Two of these contact plates, 200,000 a year, connect the AAA cells of a toy to its wires, carrying 0.25 A at most. Each drops into a slot 0.6 mm wide and 9.7 long that stands on the bay's floor; the cell's axis is 5.3 mm above that floor, and moulded lips stand 1.15 mm in front of the plate's contact face to hold off a reversed cell's flat end. The floor is 1.4 mm thick, with a 3.0 mm wide opening at the foot of the slot and the wire soldered underneath. One plate meets a plus pip that may be only 0.8 mm long, and the other carries a soldered coil spring of 3.4 mm inside diameter; the cell presses with up to 4 N.

The same plate must serve a plus pip and a spring, so one embossed stud does both jobs. It is 0.7 mm high: a 0.8 mm pip reaches only 0.35 mm short of the plate past the lips, so it meets the stud, while a reversed cell's flat end stays 0.45 mm away. The stud is 1.8 mm across the top and 3.2 at its foot, which centres a spring of 3.4 mm bore.

I stamp it from 0.4 mm DC01 steel, which embosses and bends easily, and nickel plate it against damp and for soldering. The plate is 9.4 mm wide and 10 high, with rounded corners so that it slides into the slot.

A 2.6 mm tail passes through the floor and is bent over beneath it at 0.4 mm inside radius. That locks the plate in place and gives the wire a flat 3.6 mm long to be soldered to.

CAD program (CadQuery, mm):

```python
"""Terminal."""

import cadquery as cq

CELL_Y = 13
BAY_FLOOR = 7.7
BAY_WALL = 1.4
PLATE_T = 0.4
PLATE_W = 9.4
PLATE_H = 10
PLATE_R = 0.8
TAIL_W = 2.6
TAIL_L = 3.6
TAIL_R = 0.4
STUD_D, STUD_H = 1.8, 0.7  # embossed in the plates: it meets the shortest plus pip of IEC R03, or centres a spring


def stud(x):
    """A 45 degree cone towards the cell that is widest at x."""
    start = cq.Vector(x, CELL_Y - BAY_FLOOR, 0)
    return cq.Solid.makeCone(STUD_D / 2 + STUD_H, STUD_D / 2, STUD_H, start, cq.Vector(-1, 0, 0))


def make_terminal():
    """A battery plate about the foot of its contact face (x = 0); the tail is bent over under the bay's floor."""
    drop = BAY_WALL - TAIL_R + 0.05
    plate = (
        cq.Workplane("XY")
        .box(PLATE_T, PLATE_H, PLATE_W, centered=(False, False, True))
        .edges("|X")
        .fillet(PLATE_R)
    )
    tail = (
        cq.Workplane("XY")
        .lineTo(0, -drop)
        .threePointArc(
            (-TAIL_R + TAIL_R * 0.5**0.5, -drop - TAIL_R * 0.5**0.5),
            (-TAIL_R, -drop - TAIL_R),
        )
        .hLine(-TAIL_L)
        .vLine(-PLATE_T)
        .hLine(TAIL_L)
        .threePointArc(
            (-TAIL_R + (TAIL_R + PLATE_T) * 0.5**0.5, -drop - (TAIL_R + PLATE_T) * 0.5**0.5),
            (PLATE_T, -drop),
        )
        .lineTo(PLATE_T, 0)
        .close()
        .extrude(TAIL_W / 2, both=True)
    )
    return plate.union(tail).union(cq.Workplane(obj=stud(0))).cut(cq.Workplane(obj=stud(PLATE_T)))


result = make_terminal()
```
